The rear end of a gas tank for an outdoor circuit breaker; 3,000 a year. Dimensions run from the tank's centre line (x, to the right seen from the front) and the floor's underside (z).

- Closes two bent shells of stainless 304: together 478 mm wide outside, 446 high, lower corners of 8 mm outside radius.
- A rim angle lies on its top edge and 26 mm down its outside.
- Three horizontal ribs, 6 mm thick, stiffen it from inside at z = 100, 247 and 345.
- Outside: a filling valve's boss, 20 mm across with an M10 thread, at (-150, 380); a rupture disc of 40 mm bore at (0, 296).
- Inside: a shaft's bearing housing, 58 mm across, at (128, 284); a desiccant boss at (-90, 296).
- Holds SF6 up to 0.7 bar, and full vacuum during filling.
- Stands in the weather at -40 to +40 °C.
- Fitters handle it; the deburring drum takes small pieces only.

This wall must be gas-tight and carry pressure both ways, so I make it one flat sheet with as few openings as possible. It is laser-cut from stainless 304, which needs no paint and welds to the shells of the same steel.

The ribs allow 3 mm sheet. The tallest field between them is 141 mm, which under full vacuum bends at 0.1 x 141² / (2 x 3²) = 110 MPa. Without ribs the whole wall would see about 0.31 x 0.1 x 443² / 3² = 680 MPa, far past yield.

The outline is 478 x 446 mm with 8 mm lower corners, so it covers the shells' ends and follows their bends.

There are only two holes. One of 40 mm matches the rupture disc's bore. One of 6 mm lets gas through to the valve and lies well inside its boss, whose weld seals round it. The shaft ends inside the tank, so its housing needs no hole.

The sheet is too large for the drum; its outer edges are brushed to 0.25 mm.

The model, in build123d:

```python
"""Rear wall, seen from the front; its outer face lies at z = 0.

Heights run along y and are 70 more than from the floor's underside, which lies at y = FLOOR_Z.
"""

import math
from build123d import *

ORIGIN = (0, 0)
EDGE_BREAK = 0.25  # brushed onto the cut edges of sheet that is too large to tumble
TANK_HALF = 239
TANK_WALL = 3
TANK_BEND = 5
FLOOR_Z = 70
RIM_Z = 520
RIM_T = 4
FILL_AT = (-150, 450)  # x, y
RUPTURE_AT = (0, 366)  # x, y
FILL_HOLE = 6
RUPTURE_HOLE = 40


def outline(*corners, mode=Mode.ADD):
    """A polygon in the open sketch; a corner (x, y, r) is rounded to r."""
    points, path = [Vector(c[0], c[1]) for c in corners], []
    for k, corner in enumerate(corners):
        here = points[k]
        if len(corner) < 3 or not corner[2]:
            path.append([here])
            continue
        back, on = (points[k - 1] - here).normalized(), (points[(k + 1) % len(points)] - here).normalized()
        half = math.radians(back.get_angle(on)) / 2
        leg, sag = corner[2] / math.tan(half), corner[2] / math.sin(half) - corner[2]
        path.append([here + back * leg, here + (back + on).normalized() * sag, here + on * leg])
    edges = []
    for run, following in zip(path, path[1:] + path[:1]):
        if len(run) == 3:
            edges.append(Edge.make_three_point_arc(*run))
        if (following[0] - run[-1]).length > 1e-6:
            edges.append(Edge.make_line(run[-1], following[0]))
    add(Face(Wire(edges)), mode=mode)


def holes(d, *places):
    with Locations(*(places or [ORIGIN])):
        Circle(d / 2, mode=Mode.SUBTRACT)


def break_edges(part, size):
    """Chamfers the square-cut edges of the open part, but for those of round holes; a size of 0 leaves them as cut."""
    normals = {}
    for face in part.faces():
        for edge in face.edges():
            normals.setdefault(edge, []).append(face.normal_at(edge @ 0.5))
    if size:
        chamfer([edge for edge, ways in normals.items() if not edge.is_closed and abs(ways[0].dot(ways[-1])) < 0.1], size)


def end_wall(edge, *openings):
    corner, top = TANK_BEND + TANK_WALL, RIM_Z - RIM_T
    with BuildPart() as part:
        with BuildSketch():
            outline((-TANK_HALF, top), (-TANK_HALF, FLOOR_Z, corner), (TANK_HALF, FLOOR_Z, corner), (TANK_HALF, top))
            for d, place in openings:
                holes(d, place)
        extrude(amount=TANK_WALL)
        break_edges(part, edge)
    return part.part


edge = EDGE_BREAK

result = end_wall(edge, (FILL_HOLE, FILL_AT), (RUPTURE_HOLE, RUPTURE_AT))
```
